Wire terminal for a 100 A fused switch. Each unit has three for the phases, 12 to 1/0 AWG, and one for ground, 10 to 2 AWG. One design should serve all four, which makes 24,000 a year. A 1/0 conductor is about 9.5 mm across.

Datum: the M6 bolt that holds the lug to a flat seat. Wires come from below and are tightened from the front with a hex key. Guides 18.4 mm apart stand beside the seat and should keep the lug from turning. Above the bolt, a contact clip's legs begin at 11 mm. On the phases, the seat is a copper strip that ends 9 mm below the bolt. Nothing may reach further than 26 mm below it, since the wire needs its bending room there.

Both copper and aluminium wire will be used, indoors.

Every lug is the same L in side view, so I extrude that section and saw it into 18 mm pieces, which fit between the guides with 0.4 mm to spare. At 24,000 a year the section earns its own die.

The tang is 4 mm thick and ends 9 mm above the bolt, 2 mm short of the clip's legs. Across the 6.6 mm bolt hole it keeps 11.4 x 4 = 46 mm², or 2.2 A/mm² at 100 A.

The body starts 9 mm below the bolt, where the copper strip ends, and stops at 25 mm. An 11 mm bore takes the 1/0 wire and leaves 3.5 mm of wall at each side. The body stands 28 mm high, so an M8 set screw from the front has 11.5 mm of thread above the bore.

Aluminium 6061-T6 suits both kinds of wire once tinned, and it is light and cheap beside copper. The bores and threads are drilled and tapped in a jig.

The part in build123d (millimetres):

```python
"""Lug. The origin is on the seat, at the bolt's axis; y points up and z to the front."""

from build123d import *

STRAP_W = 18
LUG_TANG, LUG_BODY, LUG_H, LUG_BORE, LUG_BORE_H, LUG_SCREW = 4, 16, 28, 11, 11, 8  # for 12 to 1/0 AWG


def patch(x0, x1, y0, y1):
    with BuildSketch() as sketch, Locations(((x0 + x1) / 2, (y0 + y1) / 2)):
        Rectangle(abs(x1 - x0), abs(y1 - y0))
    return sketch.sketch


with BuildPart() as lug:
    with BuildSketch(Plane.YZ):
        add(patch(-9 - LUG_BODY, 9, 0, LUG_TANG))
        add(patch(-9 - LUG_BODY, -9, 0, LUG_H))
    extrude(amount=STRAP_W / 2, both=True)
    Hole(6.6 / 2)
    with BuildSketch(Plane.XZ.offset(9)), Locations((0, LUG_BORE_H)):
        Circle(LUG_BORE / 2)
    extrude(amount=LUG_BODY, mode=Mode.SUBTRACT)
    with Locations((0, -9 - LUG_BODY / 2, LUG_H)):
        Hole(LUG_SCREW / 2, LUG_H - LUG_BORE_H)  # M8

result = lug.part
```
